- Holds the front of four syringes in the hand control of a toy excavator, so that they point straight when a thumb pushes askew.
- Datum: the middle of the block, 11 mm above the base.
- Syringes: barrels of 13.6 mm, level with the datum, at 16 and 48 mm either side of it.
- Base below and lid above are 22 mm apart and 130 mm wide. The base has mortises at 32 mm either side; the lid has them at 0 and 32 mm either side. All are 11.25 x 3.25 mm.
- Two upright webs, 3 mm thick, cross it 60 mm either side. Their slots are open at the top and reach down to the datum's height.
- The wall is lowered in from above with the syringes in it, and must lift out again.
- Load: a 30 N push 10° off line gives about 20 N sideways at one barrel.
- 5,000 a year.

Four round holes in a row, in a plate that slots into its neighbours, is a plain laser job in 3 mm plywood.

The plate fills the space, 130 x 22 mm. The holes are 13.9 mm, 0.3 mm over the barrel, so a syringe slides in by hand yet can't lean far. Above and below each hole 4 mm of wood remains. A 20 N side force on that band, over a 14 mm span, bends it to about 4 MPa.

The 11 mm tenons, three above and two below, all fall between the holes, so none of them takes wood from the thin bands.

Slots 3.25 mm wide run from the bottom edge up to mid-height, 60 mm either side. They halve with the webs' slots, so the wall drops straight down over them. It needs no glue: the lid keeps it down, and with the lid off it lifts out with its syringes.

CAD program (CadQuery, mm):

```python
"""Block wall."""

import cadquery as cq

T = 3  # birch plywood
FIT = 0.25  # play of a slot on the web that it drops over, without glue
GAP = 0.3
SLOT = T + FIT
MASTER_OUTSIDE = 13.6
TURNS = {"swing": (-80, 0), "boom": (-3.8, 53.6), "stick": (-67, 18.5), "bucket": (-3.8, 85)}
CIRCUITS = len(TURNS)
BASE_W = 130
BLOCK_H = 22
MASTER_PITCH = 32
WALL_TENON = 11
WEB_PITCH = 60

tenon_h = BLOCK_H / 2 + T

upper_tenons = (
    cq.Workplane("XY", origin=(0, tenon_h / 2, 0))
    .rarray(MASTER_PITCH, 1, CIRCUITS - 1, 1)
    .rect(WALL_TENON, tenon_h)
    .extrude(T / 2, both=True)
)
lower_tenons = (
    cq.Workplane("XY", origin=(0, -tenon_h / 2, 0))
    .rarray(2 * MASTER_PITCH, 1, 2, 1)
    .rect(WALL_TENON, tenon_h)
    .extrude(T / 2, both=True)
)
web_slots = (
    cq.Workplane("XY", origin=(0, -BLOCK_H / 2, 0))
    .rarray(2 * WEB_PITCH, 1, 2, 1)
    .rect(SLOT, BLOCK_H)
    .extrude(T, both=True)
)
bores = (
    cq.Workplane("XY")
    .rarray(MASTER_PITCH, 1, CIRCUITS, 1)
    .circle((MASTER_OUTSIDE + GAP) / 2)
    .extrude(T, both=True)
)

wall = (
    cq.Workplane("XY")
    .box(BASE_W, BLOCK_H, T)
    .union(upper_tenons)
    .union(lower_tenons)
    .cut(web_slots)
    .cut(bores)
)

result = wall
```
